- Job: ties a 1,070 kg industrial robot to a concrete hall floor and spreads its tipping load.
- Datum: plate centre on the top face; angles from the robot's forward direction.
- Robot base: eight M24 screws on radius 467 mm, in pairs 7.5° either side of 45, 135, 225 and 315°. They reach 28 mm below the top face.
- Two locating pins, 20 mm diameter, on the same radius at 45° and 225°; each needs 20 mm of depth.
- Floor: M16 bonded anchors, at most 20 kN pull on each.
- Tipping moment: 22 kN m in hard working moves, 70 kN m in a crash, from any side.
- Floor space: 1.7 m × 1.7 m.
- Dust and oil mist; 200 a year.

The crash moment sets the size. A 1,500 mm square puts three anchors 600 mm from the centre on each side, 1,350 mm from the opposite edge. They then take 70 / (3 × 1.35) = 17 kN each, with the robot's weight left out of the sum. Twelve anchors give every side the same row.

The base screws set the thickness: 30 mm of S235 holds their full 28 mm of thread, so no nuts are needed under the plate. The two pin holes are reamed 21 mm deep and stay blind, so a pin cannot drop through.

The outline is flame-cut, which suits a single thick blank with 130 mm corner radii. Holes are drilled, tapped and reamed in a jig. Anchor holes are 20 mm, leaving 2 mm all round for anchors that wander in the concrete. A 1 mm bevel breaks the top edge, and paint protects the steel.

CAD program (CadQuery, mm):

```python
"""Floor plate. The origin is the plate's centre on its underside, so the top face lies at z = 30; x is the robot's forward direction."""

import math
import cadquery as cq

PLATE_T = 30
PLATE_W, PLATE_R, PLATE_BEVEL = 1500, 130, 1
ANCHOR_FAR = 600
ANCHOR_NEAR = 500
ANCHOR_D = 20
ANCHORS = [
    point
    for far in (-ANCHOR_FAR, ANCHOR_FAR)
    for near in (-ANCHOR_NEAR, 0, ANCHOR_NEAR)
    for point in ((far, near), (near, far))
]
BOLT_R, BOLT_D = 467, 24
BOLT_ANGLES = [middle + side for middle in (45, 135, 225, 315) for side in (-7.5, 7.5)]
BOLTS = [(BOLT_R * math.cos(math.radians(a)), BOLT_R * math.sin(math.radians(a))) for a in BOLT_ANGLES]
DOWEL_ANGLES, DOWEL_D, DOWEL_DEPTH = (45, 225), 20, 21

plate = (
    cq.Workplane("XY")
    .box(PLATE_W, PLATE_W, PLATE_T, centered=(True, True, False))
    .edges("|Z")
    .fillet(PLATE_R)
    .faces(">Z")
    .edges()
    .chamfer(PLATE_BEVEL)
)

# anchors and base bolts
plate = (
    plate.faces(">Z")
    .workplane(origin=(0, 0, PLATE_T))
    .pushPoints(ANCHORS)
    .hole(ANCHOR_D)
    .faces(">Z")
    .workplane(origin=(0, 0, PLATE_T))
    .pushPoints(BOLTS)
    .hole(BOLT_D)
)

# dowels, with their drill points
drill_point = DOWEL_D / 2 * math.tan(math.radians(31))
dowel = (
    cq.Workplane("XZ", origin=(BOLT_R, 0, PLATE_T))
    .polyline([(0, -DOWEL_DEPTH - drill_point), (DOWEL_D / 2, -DOWEL_DEPTH), (DOWEL_D / 2, 0), (0, 0)])
    .close()
    .revolve(360, (0, 0, 0), (0, 1, 0))
)
for angle in DOWEL_ANGLES:
    plate = plate.cut(dowel.rotate((0, 0, 0), (0, 0, 1), angle))

result = plate
```
